Each lift motor of a drone stands on a plate that closes the plastic tray of its speed controller. That plate is your part: four per aircraft, 240 a year.

Datum: the rotor's axis.
- Below: the tray's rim is 50 mm square inside, with a round lobe of 6.5 mm radius centred at each (±21.5, ±21.5). At those centres are M3 brass inserts.
- Above: the motor's base, 27 mm across, has four M3 holes, 4.5 deep, on a 19 mm circle at 45° to the tray's sides. The screws are M3 x 5.
- The motor's leads come up on the +x side, and their plug of 13.2 x 5.4 mm must pass through.

The rotor pulls up with 17 N at most and twists with 0.26 N m. The motor's heat must get out, and the rotor's wash can help. Rain reaches it.

Heat and screw pressure rule out a plastic lid: it would creep under the motor's screws. A flat aluminium plate conducts the heat and is quick to laser-cut. I use 6061-T6, 1.21 mm thick, tumbled and anodised black, which helps it to radiate.

The outline follows the rim with 0.2 mm of play, so the lid drops in and its lobes rest on the brass inserts. M3 x 5 screws then enter the motor by 3.8 mm, short of the 4.5 mm depth.

A window of 10 x 15 mm on the lead side passes the plug. Three vents of 6 x 11 mm on the other sides let the wash in under the motor. They leave four diagonal necks, at least 9.6 mm wide, from motor to corners. At 17 N each neck carries 4.25 N x 17 mm = 72 N mm, on 9.6 x 1.21² / 6 = 2.3 mm³: about 31 MPa, far below what the alloy bears. There is an 8 mm hole in the middle.

The model, in build123d:

```python
"""Block lid. The motor's seat and heat sink: aluminium, flush inside the block's rim and clamped on its brass inserts."""

import math
from build123d import *

BLOCK = 52
LOBE = 21.5
LOBE_R = 7.5
BLOCK_WALL = 1
LID = 1.21
PHASE_WINDOW = (10, 15)
PHASE_WINDOW_X = 17.5
LIFT_MOTOR = dict(high=25, stack=8, base=27, circles=(19, 19), stud=13)
M3_HOLE = 3.4
CUT = Mode.SUBTRACT
LOBES = [(sx * LOBE, sy * LOBE) for sx in (1, -1) for sy in (1, -1)]


def lobed(inset=0):
    with BuildSketch() as outline:
        Rectangle(BLOCK - 2 * inset, BLOCK - 2 * inset)
        with Locations(*LOBES):
            Circle(LOBE_R - inset)
        fillet(outline.vertices().filter_by(lambda v: min(abs(v.X), abs(v.Y)) < LOBE - 1), 6 + inset)
    return outline.sketch


def base_holes(motor):
    """A motor's four tapped holes, on its diagonals."""
    return [(motor["circles"][k % 2] / 2 * math.cos(math.radians(45 + 90 * k)), motor["circles"][k % 2] / 2 * math.sin(math.radians(45 + 90 * k)))
            for k in range(4)]


with BuildPart() as lid:
    extrude(lobed(BLOCK_WALL + 0.2), LID)
    with Locations(*LOBES, *base_holes(LIFT_MOTOR)):
        Hole(M3_HOLE / 2)
    Hole(4)
    with BuildSketch():  # the phase leads come up at one side, and the rotor's wash goes in under the bell
        with Locations((PHASE_WINDOW_X, 0)):
            RectangleRounded(*PHASE_WINDOW, 2)
        with PolarLocations(14.5, 3, 90, 270):
            RectangleRounded(6, 11, 2)
    extrude(amount=LID, mode=CUT)

result = lid.part
```
